- Leads air from a level boom down into a sample bag, and is all that the bag hangs on.
- Datum: the centre of the boom's front end. The boom is 10 mm across, with a socket 4.1 mm wide and 10 mm deep and a 3 mm bore behind it.
- The bag's push-in valve takes 4 mm tube, 8 mm deep. The tube then ends 10 mm above the bag's middle.
- Near the valve the full bag rises 17 mm above its middle, partly beneath the boom. It must not touch the boom.
- The bag weighs 12 g and is pulled off by hand after each flight.
- Fresh-water splashes. 2 a year.

Both ends call for a 4 mm tube, and a 3 mm bore matches the boom, so the wall is 0.5 mm. I choose annealed stainless 304: it bends cold, doesn't rust, and stands the valve's grip each time the bag is changed.

One right-angle bend does the job. Its radius is 8 mm on the centre line, twice the tube's diameter. A 10 mm straight fills the socket, where it is glued.

The other leg drops 16 mm below the bend, so the tube ends 24 mm under the boom's axis. The bag's middle then hangs 34 mm under it. Taking off 5 mm for the boom and 17 mm for the full bag leaves about 12 mm of air between them.

Of the 16 mm leg, the valve takes 8 mm. Tumbling rounds the cut ends, which protects the valve's seal.

The part in CadQuery (millimetres):

```python
"""Elbow. Origin at the centre of the tube's glued end, 10 mm behind the boom's front end; x points forward out of the boom, z up."""

import cadquery as cq

PIPE_D = 4
PIPE_WALL = 0.5
PIPE_BEND = 8
ELBOW_IN, ELBOW_DROP = 10, 16

path = (
    cq.Workplane("XZ")
    .moveTo(0, 0)
    .lineTo(ELBOW_IN, 0)
    .tangentArcPoint((PIPE_BEND, -PIPE_BEND))
    .lineTo(ELBOW_IN + PIPE_BEND, -PIPE_BEND - ELBOW_DROP)
)

elbow = (
    cq.Workplane("YZ")
    .circle(PIPE_D / 2)
    .circle(PIPE_D / 2 - PIPE_WALL)
    .sweep(path)
)

result = elbow
```
